- Two of these close the ends of a magnet rotor and hold the mass that balances it: 20,000 a year.
- Datum: the rotor's axis and the core's end face.
- Shaft seat 22.03 mm; the ring must stay put with no other fixing.
- At the front, a shaft collar stands 3 mm from the core, and the ring fills that space.
- Core 40.6 mm across. Magnets lie round it, out to 46.6 mm, with their ends at the core's ends.
- The winding's inner wall, 48.2 mm across, surrounds the ring and stands still.
- Balancing putty is added by hand, at any angle.
- 3700 rpm, about 100 °C.

The ring covers part of the magnets' ends. In steel it would lead flux from pole to pole past the air gap, so it is brass.

It is a flat disc, 3 mm thick to fill the space at the collar, and so it is pierced and blanked from strip. Only the bore is turned afterwards, to 21.98 mm. That gives 0.05 mm of press on the shaft, which a punched bore would not hold reliably. A 0.5 mm chamfer on one side starts it on the seat.

At 44 mm across, the ring holds the magnets endways yet stays 2.1 mm clear of the winding's wall. Ten 5 mm holes on a 33 mm circle take the putty. The core's face closes them at the back, and their rims keep the putty from flying outward.

The core and magnets weigh about 0.5 kg, and the shaft's tolerance lets them sit 0.01 mm off the axis, which alone takes 5 g mm. Filled flush with putty of 2 g/cm³, one hole corrects 1.9 g mm, the five on one side of a ring 6.3, and both rings 12.6. With 3 mm holes both rings would correct only 4.5 g mm. At 5 mm, 3 mm of brass is left inside and outside the holes.

The model, in CadQuery:

```python
"""Balance ring.

z = 0 is the chamfered face, which goes onto the shaft first: the rear ring has it on the core, the front ring against the collar.
"""

import cadquery as cq

LEAD_IN = 0.5
ROTOR_BORE = 22
POLES = 10
BALANCE_D, BALANCE_BORE, BALANCE_T, BALANCE_PCD, BALANCE_HOLE = 44, ROTOR_BORE - 0.02, 3, 33, 5


ring = (
    cq.Workplane("XY")
    .circle(BALANCE_D / 2)
    .circle(BALANCE_BORE / 2)
    .extrude(BALANCE_T)
    .faces("<Z")
    .edges(cq.selectors.RadiusNthSelector(0))
    .chamfer(LEAD_IN)
    .faces(">Z")
    .workplane()
    .polarArray(BALANCE_PCD / 2, 0, 360, POLES)  # they take the balancing putty
    .hole(BALANCE_HOLE)
)

result = ring
```
